Please design the inboard leg of a rover's wheel fork. Measure heights from the axle and widths from the wheel's middle plane.

At the top it meets a crown plate, 104 mm long, which ends 58 mm from the middle plane and lies between heights 161 and 167. Two stiffening webs meet the same face, 46 to 52 mm fore and aft of the axle, from the crown down to height 101. The wheel itself comes out to 53 mm.

The fixed carrier of the wheel's motor passes through the leg at the axle. It has a 63 mm shoulder and an 84 mm flange, which beds 64 mm from the middle plane, with four M4 screws on a 74 mm circle at 45°. It must stand in line with the opposite leg.

Drive and brake react on the carrier with up to 26 N m. The ground, 125 mm below the axle, can push with 250 N fore and aft. Eight a year.

Between the crown's end at 58 mm and the flange's bed at 64 mm there is room for exactly one 6 mm plate, so the leg is laser-cut from 6061-T6, 104 mm wide and 222 mm high.

Fore-and-aft load bends it in its own plane, where a wide plate is far stronger than it needs to be. I open a 76 x 80 mm window between axle and crown and leave an X of 10 mm bars. The side strips are 14 mm wide. If this leg took the whole 250 N alone, the moment at the window's top would be 67 N m, or about 9 MPa in each strip.

Around the 63 mm bore the metal stays solid. Four M4 threads share the brake's 26 N m, about 176 N each. Bore and threads are finished after welding, in line with the other leg, since welding moves both. The outer edges are rounded at 3 mm, and the toe at 28 mm.

CAD program (FreeCAD, mm):

```python
"""Inner leg."""

import math
import FreeCAD as App
import Part
from FreeCAD import Vector

PLATE = 6
WHEEL_R = 125
CROWN_Z = 292
FORK_W = 104
FORK_TOE = 55
FORK_TOE_R = 28
FORK_EDGE = 3
TRUSS_W, TRUSS_LOW, TRUSS_HIGH, TRUSS_BAR = 76, 64, 144, 10
CAN_SHOULDER_D = 63
CAN_PCD = 74


def polar(r, angle):
    return r * math.cos(math.radians(angle)), r * math.sin(math.radians(angle))


def circle_of(pcd, count, first=0):
    """The points of a bolt circle."""
    return [polar(pcd / 2, first + 360 * k / count) for k in range(count)]


def upright(shape):
    """The edges that run through the plate's thickness."""
    return [e for e in shape.Edges if e.BoundBox.ZLength > PLATE / 2]


def holes(shape, points, d):
    """Holes right through, square to the plate."""
    return shape.cut([Part.makeCylinder(d / 2, 3 * PLATE, Vector(x, y, -2 * PLATE)) for x, y in points])


def fork_leg():
    """A leg with its X truss and rounded outer edges; the axle is the origin, and the outer face z = 0."""
    top, half, middle = CROWN_Z - WHEEL_R, FORK_W / 2, (TRUSS_LOW + TRUSS_HIGH) / 2
    diagonal = math.degrees(math.atan2(TRUSS_HIGH - TRUSS_LOW, TRUSS_W))

    leg = Part.makeBox(FORK_W, top + FORK_TOE, PLATE, Vector(-half, -FORK_TOE, -PLATE))
    leg = leg.makeFillet(FORK_TOE_R, [e for e in upright(leg) if e.CenterOfMass.y < 0])
    leg = leg.makeFillet(FORK_EDGE + 1, [e for e in upright(leg) if e.CenterOfMass.y > top - 0.01])
    leg = leg.makeFillet(FORK_EDGE, [e for e in leg.Edges if e.CenterOfMass.z > -0.01])

    windows = Part.makeBox(TRUSS_W, TRUSS_HIGH - TRUSS_LOW, PLATE, Vector(-TRUSS_W / 2, TRUSS_LOW, -PLATE))
    for angle in (diagonal, -diagonal):
        bar = Part.makeBox(2 * TRUSS_W, TRUSS_BAR, 3 * PLATE, Vector(-TRUSS_W, -TRUSS_BAR / 2, -2 * PLATE))
        bar.Placement = App.Placement(Vector(0, middle, 0), App.Rotation(Vector(0, 0, 1), angle))
        windows = windows.cut(bar)
    for window in windows.Solids:
        leg = leg.cut(window.makeFillet(1.5, upright(window)))
    return leg


leg = fork_leg()
leg = holes(leg, [(0, 0)], CAN_SHOULDER_D)
leg = holes(leg, circle_of(CAN_PCD, 4, 45), 4)

result = leg
Part.show(result)
```
